We need a seat between a steel beam and a profile guide rail, 400 a year. The beam's top is up to 2 mm out of plane over its length, while the rail wants a seat flat within 0.03 mm. The gap below will be filled once the seat is held true, and a final grind on the beam takes 0.4 mm off its top.

Take the rail's locating edge and mid-length as datum. The rail is 23 mm wide and 4,500 mm long. Its 75 M6 screws stand 11.5 mm from that edge, 60 mm apart, centred on mid-length, and pass through the seat into the beam. On half of the seats a datum strip for the rail stands on the locating edge, so nothing may cross it. On the other side the beam stays flat for 27.5 mm. The beam is 4,650 mm long. Each runner block presses with up to 4 kN. Dry hall.

The seat gets its accuracy from being held straight and ground in place, so the part itself can be plain. I take bright S235 flat, 25 × 3 mm, sawn to 4,630 mm and drilled. After the 0.4 mm grind 2.6 mm is left.

One long edge lies on the locating edge. From there 25 mm carries the full 23 mm of the rail with 2 mm to spare, and stays on the beam's 27.5 mm of flat.

The 75 holes are 9 mm for M6 screws. The 1.5 mm of room all round takes up pitch errors that add up over 4.4 m of holes, so no screw is forced sideways. Each screw clamps rail, strip and filling to the beam, so the filling works in compression. The strip needs no threads or steps of its own.

The model, in OpenSCAD:

```openscad
// Rail seat strip.

$fn = 96;

BEAM_L = 4650;
// strips, as the beam is too long for the mill to sink its seats
STRIP_W = 25;
STRIP_FLAT = 3;
STRIP_Y = 10;
STRIP_STOCK = 0.4;
STRIP_HOLE = 9;
STRIP_L = BEAM_L - 2 * STRIP_Y;
STRIP_T = STRIP_FLAT - STRIP_STOCK;
RAIL_L = 4500;
RAIL_PITCH = 60;
RAIL_END = 30;
RAIL_W = 23;
RAIL_Y = (BEAM_L - RAIL_L) / 2;
RAIL_HOLES = [for (k = [0 : floor(RAIL_L / RAIL_PITCH) - 1]) RAIL_END + k * RAIL_PITCH];
RAIL_STRIP_HOLES = [for (y = RAIL_HOLES) [-RAIL_W / 2, RAIL_Y + y - BEAM_L / 2]];

// The origin is the middle of the edge that lies against a datum strip.
module seat_strip(places, d) {
    linear_extrude(STRIP_T)
        difference() {
            translate([-STRIP_W, -STRIP_L / 2])
                square([STRIP_W, STRIP_L]);
            for (p = places)
                translate(p)
                    circle(d = d);
        }
}

seat_strip(RAIL_STRIP_HOLES, STRIP_HOLE);
```
